- Front wall of a robot's welded chassis, joining floor plate and rim.
- Origin: the middle of the drive axle in plan, with z = 0 on the floor plate's top. The nose points to −y.
- Rim underside: z = 71.5.
- The side walls' end flanges have their outer faces at y = −465 and begin at x = ±290.
- Two casters swivel about x = ±380, y = −580 and sweep a radius of 77 mm. Each pushes up on the rim with as much as 2 kN under braking.
- A bumper stands in front; its back is an arc of 778 mm radius about the origin.
- The bumper's 4 mm lead comes through at x = 0, z = 59.5, in a snap-in bush made for a 9 mm hole.
- Dry indoor use. Quantity: 1,000 a year.

The casters decide the plan. Their sweep comes in to x = 303, so the skirt's straight sides stand at x = 295, 8 mm clear. In front, an arc of 765 mm radius about the axle follows the bumper and leaves 13 mm for the lead's bush.

The shape is one strip of 4.76 mm S235, 71.5 mm high: laser-cut, rolled to the arc, then bent at the two knees. At 1,000 a year this needs no tool of its own. Short straight runs between arc and knees give the brake something flat to hold.

The ends butt against the side walls' flanges, and both long edges are welded to floor plate and rim. A caster's 2 kN, spread over one 240 mm side, presses the sheet with under 2 MPa. It bends it far more, as the caster stands 87 mm outside the sheet's middle: if that side took the whole 175 N·m alone, the stress would reach about 195 MPa, still below the 235 MPa at which S235 yields. The rim and the side wall's flange take a share of it. The only hole is the 9 mm one for the bush.

The part in build123d (millimetres):

```python
"""Nose skirt. Here z = 0 is the ground, 44.53 mm below the floor plate's top."""

import math
from build123d import *

T5 = 4.76
T8 = 7.94
T10 = 9.53
X, Y, Z = Vector(1, 0, 0), Vector(0, 1, 0), Vector(0, 0, 1)
CUT = Mode.SUBTRACT
FLOOR_Z, SKIN_Z = 35, 124
FLOOR_TOP, RIM_Z = FLOOR_Z + T10, SKIN_Z - T8
HULL_Y = 465
SKIRT_X = 295
SKIRT_R, SKIRT_ANGLE = 765, 21
BASE_R = 800
BUMPER_LEAD_Z = 104


def outline(corners):
    """A face from corners (u, v) or (u, v, radius)."""
    spots = [Vector(*c[:2]) for c in corners]
    edges, ends = [], []
    for k, (corner, here) in enumerate(zip(corners, spots)):
        back, ahead = (spots[k - 1] - here).normalized(), (spots[(k + 1) % len(spots)] - here).normalized()
        radius, half = corner[2] if len(corner) > 2 else 0, math.radians(back.get_angle(ahead)) / 2
        run = radius / math.tan(half)
        ends.append((here + back * run, here + ahead * run))
        if radius:
            edges.append(Edge.make_three_point_arc(ends[-1][0], here + (back + ahead).normalized() * (radius / math.sin(half) - radius), ends[-1][1]))
    edges += [Edge.make_line(ends[k - 1][1], ends[k][0]) for k in range(len(ends)) if (ends[k - 1][1] - ends[k][0]).length > 1e-6]
    face = Face(Wire(edges))
    return face if face.normal_at().Z > 0 else -face


def strip(path, t, radius=None):
    """The section of a bent sheet: path is one face by its sharp corners, and the metal lies to its left."""
    spots = [Vector(*p[:2]) for p in path]
    ways = [(b - a).normalized() for a, b in zip(spots, spots[1:])]
    near, far = [], []
    for k, here in enumerate(spots):
        before, after = ways[max(k - 1, 0)], ways[min(k, len(ways) - 1)]
        there = here + Z.cross(before + after) * (t / (1 + before.dot(after)))
        inner, turn = path[k][2] if len(path[k]) > 2 else radius or t, before.cross(after).Z
        radii = (0, 0) if abs(turn) < 1e-9 else (inner + t, inner) if turn > 0 else (inner, inner + t)
        near.append((here.X, here.Y, radii[0]))
        far.append((there.X, there.Y, radii[1]))
    return outline(near + far[::-1])


def across(axis, at):
    """The sketch plane across an axis: (y, z) for x, (x, z) for y, (x, y) for z."""
    return {"x": Plane.YZ.offset(at), "y": Plane.XZ.offset(-at), "z": Plane.XY.offset(at)}[axis]


def prism(axis, face, start, end, mode=Mode.ADD):
    """Extrudes a sketch along an axis, in the part that is being built."""
    extrude(across(axis, start) * face, end - start, dir={"x": X, "y": Y, "z": Z}[axis], mode=mode)


def rod(axis, spots, d, start, end, mode=Mode.ADD):
    """Cylinders along an axis, at spots of its sketch plane."""
    way = {"x": X, "y": Y, "z": Z}[axis]
    add([Solid.make_cylinder(d / 2, abs(end - start), Plane(across(axis, min(start, end)).from_local_coords(p), z_dir=way)) for p in spots], mode=mode)


def nose_skirt_path():
    apex = -SKIRT_R / math.cos(math.radians(SKIRT_ANGLE))
    return apex + SKIRT_X * math.tan(math.radians(SKIRT_ANGLE)), apex


knee, apex = nose_skirt_path()
with BuildPart() as skirt:
    prism("z", strip([(-SKIRT_X, -HULL_Y), (-SKIRT_X, knee), (0, apex, SKIRT_R - T5), (SKIRT_X, knee), (SKIRT_X, -HULL_Y)], T5), FLOOR_TOP, RIM_Z)
    rod("y", [(0, BUMPER_LEAD_Z)], 9, -BASE_R, -HULL_Y, CUT)  # bumper's lead

result = skirt.part
```
